Underside of a vacuum gripper for cartons of 40 kg: this piece closes the vacuum chambers and carries 20 check valves. 200 a year.

Datum: plate centre, seen from above.
- Above lies a milled body, 250 x 370 with 10 mm corners. It has M3 threads, 8 deep, at x = ±117.5 with y = ±57 and ±170, at (0, ±170), and at (±45, 0). A soft flange sealant between body and plate keeps the joint airtight; only the screws hold.
- The valves screw in from above, thread M8 x 1, 3 mm long.
- Below, a 10 mm foam pad of the same outline is bonded on. Its open cells, 34 x 42, are centred at x = ±42 and ±92, y = ±29, ±87, ±145, without the four at (±42, ±29). Under each M3 thread it has a 7 mm hole, through which the screw goes in and out.

The carton's 392 N hangs on it through the foam; vacuum of 50 kPa presses it upward. It comes off for cleaning with the foam in place, and it rides on the arm, so keep it light.

Vacuum pushes the plate against its seat, and the carton pulls on it with 392 / 12 = 33 N per screw. So strength hardly matters; threads and flatness do.

I use 3 mm sheet. It equals the valve's thread length, giving three full turns of M8 x 1, and it leaves 1 mm of metal behind an M3 countersunk head, which is 1.9 mm high. In 2 mm sheet the countersink would take the whole thickness. Aluminium 5052-H32 comes flat and weighs about 0.75 kg at this size.

The outline is the body's, 250 x 370 with 10 mm corners, so there is no step to catch dirt. A laser cuts it, and the holes are drilled in a jig for tapping and countersinking.

Each of the 20 threads sits in the middle of its foam cell, so a cell that finds no carton shuts only its own valve. The 12 screw heads lie 0.1 mm deep in the underside, out of the bond line.

The part in build123d (millimetres):

```python
"""Port plate."""

import math
from collections import namedtuple
from build123d import *

PLATE_W = 250
PLATE_L = 370
PLATE_R = 10
PORT_SHEET = 3
PORTS = [(x, y) for x in (-92, -42, 42, 92) for y in (-145, -87, -29, 29, 87, 145) if abs(x) > 50 or abs(y) > 50]
PORT_D = 8
PORT_SCREWS = [(x, y) for x in (-117.5, 117.5) for y in (-170, -57, 57, 170)] + [(0, -170), (0, 170), (-45, 0), (45, 0)]
UP = (0, 0, 1)
CUT = Mode.SUBTRACT
PITCH = {2.5: 0.45, 3: 0.5, 4: 0.7, 5: 0.8, 6: 1, 8: 1.25, 10: 1.5, 12: 1.75, 14: 2, 16: 2}
CLEAR = {2.5: 2.9, 3: 3.4, 4: 4.5, 5: 5.5, 6: 6.6, 8: 9, 10: 11, 12: 13.5, 14: 15.5}
HEAD = {2.5: 4.5, 3: 5.5, 4: 7, 5: 8.5, 6: 10, 8: 13, 10: 16, 12: 18, 14: 21}
SUNK = 2.24  # a countersunk head's diameter over its thread's
Round = namedtuple("Round", "r")
Drilling = namedtuple("Drilling", "at way d depth through tap pitch thread sink bore ream", defaults=(True, 0, 0, 0, 0, None, False))


def clear(m, at, way, depth, sunk=None, bored=0):
    """A clearance hole; sunk: how far a countersunk head lies under the face; bored: the depth of a counterbore."""
    return Drilling(at, way, CLEAR[m], depth, sink=0 if sunk is None else round(SUNK * m + 2 * sunk, 2), bore=(HEAD[m] + 1 + (m > 6), bored) if bored else None)


def tapped(m, at, way, thread, blind=False, pitch=None):
    pitch = pitch or PITCH[m]
    return Drilling(at, way, round(m - pitch + 0.001, 1 if m > 3 else 2), thread + (3 * pitch if blind else 0), not blind, m, pitch, thread)


def drill(holes):
    """Cuts holes from the part that is being built. Threads stand at their major diameter."""
    cutters = []
    for h in holes:
        wall = [((h.tap or h.d) / 2, -1)]
        if h.sink:
            wall = [(h.sink / 2 + 1, -1), (h.d / 2, (h.sink - h.d) / 2)]
        if h.bore:
            wall = [(h.bore[0] / 2, -1), (h.bore[0] / 2, h.bore[1]), (h.d / 2, h.bore[1])]
        if h.tap and not h.through:
            wall += [(h.tap / 2, h.thread), (h.d / 2, h.thread)]
        end = h.depth + h.through
        face = Face(Wire.make_polygon([(r, 0, z) for r, z in [(0, -1), *wall, (wall[-1][0], end), (0, end)]]))
        cutters.append(Plane(h.at, z_dir=h.way).location * Solid.revolve(face, 360, Axis.Z))
    add(cutters, mode=CUT)


def contour(points):
    """A closed outline as (start, end, middle of the arc or None). A third value on a corner is its chamfer, or Round(radius)."""
    marks = []
    for before, p, after in zip(points[-1:] + points[:-1], points, points[1:] + points[:1]):
        here = Vector(p[:2])
        if len(p) < 3 or not p[2]:
            marks.append((here, here, None))
            continue
        a, b = ((Vector(q[:2]) - here).normalized() for q in (before, after))
        half = math.radians(a.get_angle(b)) / 2
        back = p[2].r / math.tan(half) if isinstance(p[2], Round) else p[2]
        middle = here + (a + b).normalized() * (p[2].r / math.sin(half) - p[2].r) if isinstance(p[2], Round) else None
        marks.append((here + a * back, here + b * back, middle))
    runs = [run for mark, after in zip(marks, marks[1:] + marks[:1]) for run in (mark, (mark[1], after[0], None))]
    return [run for run in runs if (run[0] - run[1]).length > 1e-6]


def outline(points, on=Plane.XY):
    return on * Face(Wire([Edge.make_line(a, b) if m is None else Edge.make_three_point_arc(a, m, b) for a, b, m in contour(points)]))


def oblong(x0, x1, y0, y1, r=0):
    return [(x, y, r and Round(r)) for x, y in ((x0, y0), (x1, y0), (x1, y1), (x0, y1))]


def prism(points, z0, z1, on=Plane.XY, mode=Mode.ADD):
    extrude(outline(points, on.offset(z0)), z1 - z0, dir=on.z_dir, mode=mode)


def slab(w, l, z0, z1, r=0, at=(0, 0), on=Plane.XY, mode=Mode.ADD):
    prism(oblong(at[0] - w / 2, at[0] + w / 2, at[1] - l / 2, at[1] + l / 2, r), z0, z1, on, mode)


PORT_PLATE_HOLES = [clear(3, (*p, 0), UP, PORT_SHEET, sunk=0.1) for p in PORT_SCREWS]
PORT_TAPS = [tapped(PORT_D, (*p, 0), UP, PORT_SHEET, pitch=1) for p in PORTS]

with BuildPart() as plate:
    slab(PLATE_W, PLATE_L, 0, PORT_SHEET, PLATE_R)
    drill(PORT_PLATE_HOLES + PORT_TAPS)

result = plate.part
```
